- A 44 mm tube slides up and down in the slit neck of a plastic collar. This part closes the neck until the tube no longer rattles, yet still slides.
- Neck, measured from its foot: 26 mm high, outside diameter 50 mm at the foot and 49.5 at the top, slit at the rear, about 12 mm wide.
- Play of the tube in the neck: about 0.25 mm on diameter at the top, 0.75 at the foot.
- A lever's handle comes to rest on this part, 29.2 mm behind the axis.
- The front is free.
- The tube leans on the neck with about 30 N from the side.
- Set once at assembly, with a hand tool from the side; must not work loose.
- Yearly: 3,000.

A full ring round the neck presses evenly, where a screw on one side would dent it. The handle's rest fixes the outside at 29.2 mm radius, so the wall is about 4.2 mm. I mould it in glass-filled nylon, which keeps its tension better than plain nylon.

The slit lies in front, opposite the neck's. It is 2 mm wide at mid-height, so closing it fully takes 2 / π = 0.64 mm off the diameter. That is more than the top's play needs.

Two lugs carry an M5 bolt 37 mm ahead of the axis. Its head bears on the outside of the right lug, and ribs behind that wall lead the force toward the slit. A locking nut sits inside the left lug, so the setting holds. The cored lug alone would let that nut turn with the bolt: its corners reach 4.6 mm from the bolt's axis, and the core's nearest side wall stands over 8 mm away. So two upright ribs, 2 mm thick and 8.2 mm apart, hold the nut by its 8 mm flats. They hang from the lug's roof and run from wall to wall, and the nut slides up between them from below. The lugs are cored from below to walls of 2.2 mm next to the bore and up to 3.5 mm elsewhere, as solid ones would sink. The mould parts at half height, and the bore opens slightly to both ends.

CAD program (FreeCAD, mm):

```python
"""Clamp band. x points forward, y to the left and z up along the tube's axis; the neck's foot is at z = 699."""

import FreeCAD as App
import Part
from FreeCAD import Vector
from math import radians, sin, tan

# sketches in (x, y), in (x, z) with depth to the right, and in (y, z)
TOP = App.Placement()
SIDE = App.Placement(Vector(), App.Rotation(Vector(1, 0, 0), 90))
END = App.Placement(Vector(), App.Rotation(Vector(1, 1, 1), 120))
FINE_DRAFT = 0.6
CLEAR = {2: 2.4, 3: 3.4, 4: 4.5, 5: 5.5}
COLLAR_Z = (632, 699, 725)
COLLAR_NECK_R = 25
BAND_R = 29.2
BAND_BOLT_X = 37
BAND_HALF = 31


def shape(corners, height=0, inset=0):
    """A wire through corners (x, y), or (x, y, r) where the corner is rounded, moved inward by inset."""
    points = [Vector(c[0], c[1], height) for c in corners]
    area = sum(points[k - 1].cross(p).z for k, p in enumerate(points))
    runs = []
    for k, (corner, p) in enumerate(zip(corners, points)):
        back = (points[k - 1] - p).normalize()
        on = (points[(k + 1) % len(points)] - p).normalize()
        inward = (back + on).normalize()
        half = back.getAngle(on) / 2
        r = corner[2] if len(corner) > 2 else 0
        shift = inset if on.cross(back).z * area > 0 else -inset
        p = p + inward * (shift / sin(half))
        if r:
            r -= shift
            runs.append([p + back * (r / tan(half)), p + inward * (r / sin(half) - r), p + on * (r / tan(half))])
        else:
            runs.append([p])
    edges = []
    for run, following in zip(runs, runs[1:] + runs[:1]):
        if len(run) > 1:
            edges.append(Part.Arc(*run).toShape())
        if (run[-1] - following[0]).Length > 1e-6:
            edges.append(Part.LineSegment(run[-1], following[0]).toShape())
    return Part.Wire(edges)


def both_sides(half):
    """Corners on the side y > 0, followed by their mirror images."""
    return [*half, *((c[0], -c[1], *c[2:]) for c in half[::-1] if c[1])]


def pad(corners, plane, start, end, draft=0):
    """Extrudes a sketch from start to end along the plane's normal; with draft it narrows toward the end."""
    if draft:
        inset = abs(end - start) * tan(radians(draft))
        solid = Part.makeLoft([shape(corners, start), shape(corners, end, inset)], True, True)
    else:
        solid = Part.Face(shape(corners, start)).extrude(Vector(0, 0, end - start))
    return solid.transformed(plane.toMatrix())


def spin(profile):
    """Revolves corners (radius, height) about the z axis."""
    face = Part.Face(shape(profile)).transformed(SIDE.toMatrix())
    return face.revolve(Vector(0, 0, 0), Vector(0, 0, 1), 360)


def band_pockets():
    """The lugs are cored out from below."""
    nose, low, top = BAND_BOLT_X + 9.5, COLLAR_Z[1] - 1, COLLAR_Z[2] - 3.5
    outline = [(28.5, 4.5), (nose, 4.5), (nose, 28), (11, 27.9), (11, 25.2), (21.5, 18.5)]
    right, left = [pad([(x, way * y, 0.6) for x, y in outline], TOP, low, top, FINE_DRAFT) for way in (-1, 1)]
    return right.fuse(left).common(pad([(0, low), (nose + 0.1, low), (nose - 0.3, top, 9), (0, top)], SIDE, -40, 40))


_, low, top = COLLAR_Z
mid, r = (low + top) / 2, (top - low) / 2 - 0.5

outline = both_sides([(-12, 24), (-2, BAND_R + 0.5, 15), (28, BAND_HALF, 20), (BAND_BOLT_X + r + 1, BAND_HALF, 3)])
lower, upper = [pad(outline, TOP, mid, end, FINE_DRAFT) for end in (low, top)]
lugs = lower.fuse(upper).common(pad([(-14, mid - 1), (BAND_BOLT_X - 4, mid - r, 20), (BAND_BOLT_X + r, mid - r, r - 0.5), (BAND_BOLT_X + r, mid + r, r - 0.5), (-14, mid + r)], SIDE, -40, 40))

band = lugs.fuse(spin([(0, low), (BAND_R - 0.2, low, 1), (BAND_R, mid), (BAND_R - 0.2, top, 1), (0, top)])).removeSplitter()
band = band.cut(spin([(0, low), (COLLAR_NECK_R, low), (COLLAR_NECK_R - 0.14, mid), (COLLAR_NECK_R, top), (0, top)]))
band = band.cut(band_pockets())

ribs = []
for way in (-1, 1):  # ribs that back the bolt's head
    corners = [(way * 3.1, -4.5), (way * 5, -4.5), (way * 5.3, r - 2.5), (way * 2.9, r - 2.5)]
    ribs.append(pad([(BAND_BOLT_X + x, mid + z) for x, z in corners], SIDE, 4, BAND_HALF - 2))
for way in (-1, 1):  # ribs that hold the nut by its flats, 8.2 apart at the bolt's height
    corners = [(way * 4.15, -4.5), (way * 6.05, -4.5), (way * 6.25, r - 2.5), (way * 4, r - 2.5)]
    ribs.append(pad([(BAND_BOLT_X + x, mid + z) for x, z in corners], SIDE, -4, 2 - BAND_HALF))
band = band.multiFuse(ribs).removeSplitter()

band = band.cut(pad([(-1.2, low), (1.2, low), (1, mid), (1.2, top), (-1.2, top), (-1, mid)], END, 0, 60))
band = band.cut(Part.makeCylinder(CLEAR[5] / 2, 80, Vector(BAND_BOLT_X, -40, mid), Vector(0, 1, 0)))

result = band.removeSplitter()
Part.show(result)
```
